A fitter sets a tool balancer's spring by turning a worm from below with a spanner. Afterwards the worm alone holds the spring. Heights are from the centre of the worm wheel.

- Wheel: 15 teeth, module 1.5, profile shift 0.3, 12 mm wide. Its axis is 20.8 mm from the worm's.
- Housing: aluminium, with a 22 mm bore from −25 mm (the open mouth) up to +17 mm, then an 8 mm hole through to +23 mm.
- A thrust washer, 8 x 14 x 1 mm, lies at the top of the large bore. A 6 mm retaining clip goes on above the housing.
- The wheel is already in place when the worm goes in.
- The spring puts up to 7.5 N m on the wheel and must never drive the worm back.
- A 14 mm spanner fits below the mouth.
- Greased; 20,000 a year.

Holding the spring without a brake asks for a small lead angle. A single start on an 18 mm pitch diameter gives atan(1.5 / 18) = 4.8°, which greased steel with friction near 0.1 holds; friction at the thrust washer adds to it.

The worm has to screw in past the wheel, so nothing on it exceeds the 22 mm bore. The thread is 21 mm across and the lower journal 21.9 mm. Above, a 7.9 mm pilot runs in the small hole and carries the clip's groove.

The wheel pushes along the worm with 7,500 / 11.3 = 660 N. A 14 mm shoulder passes this to the washer, whose 104 mm² keep the aluminium at 6.4 MPa.

I turn it from 42CrMo4, mill the hexagon 12 mm long and induction harden the thread. Necks of 14 mm at both ends of the 24 mm thread let the tool run out, and the thread's ends are chamfered to find the wheel.

The part in CadQuery (millimetres):

```python
"""Worm. Single start, right hand, self-locking."""

import math
import cadquery as cq

WHEEL = (1.5, 15, 0.3)
WORM_PITCH_D, WORM_L, WORM_BORE, WORM_NECK_D, WORM_PILOT_D, WORM_HEX = 18, 24, 22, 14, 8, 14
WORM_SEAT_Z, WORM_TOP_Z, WORM_MOUTH_Z, WORM_END_Z, CLIP_GROOVE_Z = 17, 23, -25, -40, 23.2
WORM_LEAD = math.pi * WHEEL[0]

WORM_TIP_R, WORM_ROOT_R = WORM_PITCH_D / 2 + WHEEL[0], WORM_PITCH_D / 2 - 1.2 * WHEEL[0]
WORM_ROOT_W, WORM_PLAY, WORM_JOURNAL_Z, WORM_HEX_L = 1.1, 0.1, -18, 12
WORM_CHAMFER = WORM_TIP_R - WORM_NECK_D / 2
CLIP_GROOVE = (6, 0.75)  # DIN 6799 6
PILOT_R, JOURNAL_R = (WORM_PILOT_D - WORM_PLAY) / 2, (WORM_BORE - WORM_PLAY) / 2
WORM_BLANK = [
    (0, WORM_END_Z), (7, WORM_END_Z), (8, WORM_END_Z + 1), (8, WORM_MOUTH_Z - 1), (JOURNAL_R, WORM_MOUTH_Z - 1), (JOURNAL_R, WORM_JOURNAL_Z),
    (WORM_NECK_D / 2, WORM_JOURNAL_Z), (WORM_NECK_D / 2, -WORM_L / 2), (WORM_TIP_R, WORM_CHAMFER - WORM_L / 2),
    (WORM_TIP_R, WORM_L / 2 - WORM_CHAMFER), (WORM_NECK_D / 2, WORM_L / 2), (WORM_NECK_D / 2, WORM_SEAT_Z - 1), (PILOT_R, WORM_SEAT_Z - 1),
    (PILOT_R, WORM_TOP_Z + 2.5), (PILOT_R - 0.5, WORM_TOP_Z + 3), (0, WORM_TOP_Z + 3),
]

deep = WORM_TIP_R - WORM_ROOT_R + 0.3
root, mouth = WORM_ROOT_W / 2, WORM_ROOT_W / 2 + deep * math.tan(math.radians(20))
groove = (
    cq.Workplane("XZ")
    .polyline([(WORM_ROOT_R, -root), (WORM_ROOT_R + deep, -mouth), (WORM_ROOT_R + deep, mouth), (WORM_ROOT_R, root)])
    .close()
    .sweep(cq.Wire.makeHelix(WORM_LEAD, WORM_LEAD, WORM_PITCH_D / 2), isFrenet=True)
    .rotate((0, 0, 0), (0, 0, 1), 180)
)

worm = (
    cq.Workplane("XZ")
    .polyline(WORM_BLANK)
    .close()
    .revolve(360, (0, 0, 0), (0, 1, 0))
    .rotate((0, 0, 0), (0, 0, 1), 45)
)
for k in range(-3, 3):
    worm = worm.cut(groove.translate((0, 0, k * WORM_LEAD)))

clip_groove = (
    cq.Workplane("XY", origin=(0, 0, CLIP_GROOVE_Z))
    .circle(10 / 2)
    .circle(CLIP_GROOVE[0] / 2)
    .extrude(CLIP_GROOVE[1])
)
hex_flats = (
    cq.Workplane("XY", origin=(0, 0, WORM_END_Z))
    .circle(10)
    .polygon(6, WORM_HEX / math.cos(math.radians(30)))
    .extrude(WORM_HEX_L)
)

result = worm.cut(clip_groove).cut(hex_flats)
```
